When our team resets the wing of its test aircraft, someone turns a wing half by hand until it meets a stop. Your pin is that stop.

It sits in the wing's root rib, which is 3 mm plywood with a 12.2 mm hole. Outside the rib comes a 0.5 mm gap and then a fixed 3 mm aluminium plate with an arc slot, 5 mm wide, at 41 mm radius about the wing's pivot. The centres of the slot's round ends lie 0.43 mm short of the two positions where the wing can be locked. The pin must let the wing reach each position, with no more than 0.1 mm to spare.

Assume a careless 100 N at the trailing edge, 267 mm from the pivot. Inside the rib there is room 28 mm across and 10 mm deep. Four pins a year.

The slot settles the nose. A 4 mm pin goes 0.5 mm past the centre of a 5 mm round end, and that centre is 0.43 mm short, so the wing reaches its position with 0.07 mm to spare.

The hand's force grows with the lever: 100 x 267 / 41 = 650 N on the pin. It acts at the middle of the plate, 2 mm from the rib, so the nose bends with 1,300 N mm. Over 6.3 mm³ that is 207 MPa. I turn it from 7075-T6, which yields near 500 MPa; softer 6061 would leave little in hand.

The nose is 4 mm long: across the gap, through the plate and 0.5 mm beyond. Plywood cannot hold a 4 mm pin at this load, so a 12 mm spigot is glued into the rib's hole, and a 24 mm flange, 3 mm thick, is glued to its inner face against tilting. The hole leaves 0.1 mm all round the spigot, and a pin glued in that far off centre could stop the wing 0.03 mm short of one position. Three strips of 0.1 mm shim round the spigot must centre it while the glue sets. One chucking turns it all.

The model, in FreeCAD:

```python
"""Stop pin. Its nose runs in the fixed plate's slot; spigot and flange spread a hand's force into the root rib"""

import FreeCAD as App
import Part
from FreeCAD import Vector

RIB = 3
SOCKET_D = 12
COLLAR_D = 24
COLLAR_BREAK = 0.5
STOP_D = 4
STOP_OUT = 4
STOP_FLANGE = 3

nose = Part.makeCylinder(STOP_D / 2, STOP_OUT, Vector(0, 0, -STOP_OUT))
tip = [e for e in nose.Edges if abs(e.CenterOfMass.z + STOP_OUT) < 1e-4]
nose = nose.makeChamfer(COLLAR_BREAK, tip)
spigot = Part.makeCylinder(SOCKET_D / 2, RIB)
flange = Part.makeCylinder(COLLAR_D / 2, STOP_FLANGE, Vector(0, 0, RIB))
pin = nose.fuse([spigot, flange]).removeSplitter()

result = pin
Part.show(result)
```
